A fold-down door is held open by a folding stay on each side. This part, on the door's inner face, carries the end of the stay's link. The datum is the midpoint between two M3 threads in the door, 33 mm apart in height, at the surface of the door's inner frame.
- The frame's flat surface ends 6 mm outboard of the threads.
- Link pivot: level with the datum, 15 mm off the surface, its axis across the door. The link is 4 mm thick and 12 mm wide. It turns on a bush whose end rests on the part 12.6 mm inboard of the threads, held by an M4 screw from the outboard side.
- With the door shut, a fixed block stands 7 mm off the surface, from 4 mm inboard of the threads outward.
- Pull on the link: up to 70 N with the door open, 66 N of it straight off the surface.
- Wiped with 70% ethanol, lit by UV.
- Two a machine, 600 a year.

The pivot stands 15 mm off the door and the screws lie flat on it, so this is an angle with one bend. I use 4 mm stainless 304, which needs no coating against ethanol. The thickness gives the M4 pivot thread more than five turns without a nut.

The foot is 43 mm high and ends flush with the door's frame. With a low M3 button head on it, it stands 5.7 mm off the surface and passes under the fixed block at 7 mm.

The inside radius is 5 mm, so the bend ends 4 + 5 = 9 mm off the surface. The link's round end also begins there, at 15 - 6 = 9 mm, and so turns against flat metal.

The 66 N pull acts at the link's middle, 10.5 mm inboard of the screws. Across the two 3.4 mm holes the foot sees 66 x 10.5 / (36.2 x 4² / 6) = 7 MPa. The part is the same above and below its pivot, so turned over it fits the other side of the door.

The model, in CadQuery:

```python
"""Stay bracket. The brief's datum is at (0, 10, 0); x runs outboard, y off the door's inner face, z up."""

import cadquery as cq

CLEAR = {3: 3.4, 4: 4.5, 5: 5.5}
THIN = 1
DOOR_T = 9
TRIM_HALF = 247
BRACKET_X, BRACKET_PITCH = 241, 33
STAY_T, STAY_PLAY = 4, 0.3
STAY_STEP = STAY_T + STAY_PLAY
STAY_BLOCK_T = 12
STAY_EYE = cq.Vector(0, 25, 91.5)
WALL_X = 249
STAY_X = WALL_X - STAY_BLOCK_T

ear, foot = STAY_X - 2 * STAY_STEP - STAY_T / 2, DOOR_T + THIN + STAY_T / 2
ear_x, end_x, top = ear - BRACKET_X, TRIM_HALF - BRACKET_X, STAY_EYE.y + 7
inside = 1.25 * STAY_T
outside = inside + STAY_T

bracket = (
    cq.Workplane("XY")
    .moveTo(end_x, foot - STAY_T / 2)
    .lineTo(ear_x - STAY_T / 2 + outside, foot - STAY_T / 2)
    .tangentArcPoint((-outside, outside))
    .lineTo(ear_x - STAY_T / 2, top)
    .lineTo(ear_x + STAY_T / 2, top)
    .lineTo(ear_x + STAY_T / 2, foot + STAY_T / 2 + inside)
    .tangentArcPoint((inside, -inside))
    .lineTo(end_x, foot + STAY_T / 2)
    .close()
    .extrude(BRACKET_PITCH / 2 + 5, both=True)
)
foot_holes = cq.Workplane("XZ").rarray(1, BRACKET_PITCH, 1, 2).circle(CLEAR[3] / 2).extrude(-20)
eye_hole = cq.Workplane("YZ").center(STAY_EYE.y, 0).circle(4 / 2).extrude(-20)

result = bracket.cut(foot_holes).cut(eye_hole)
```
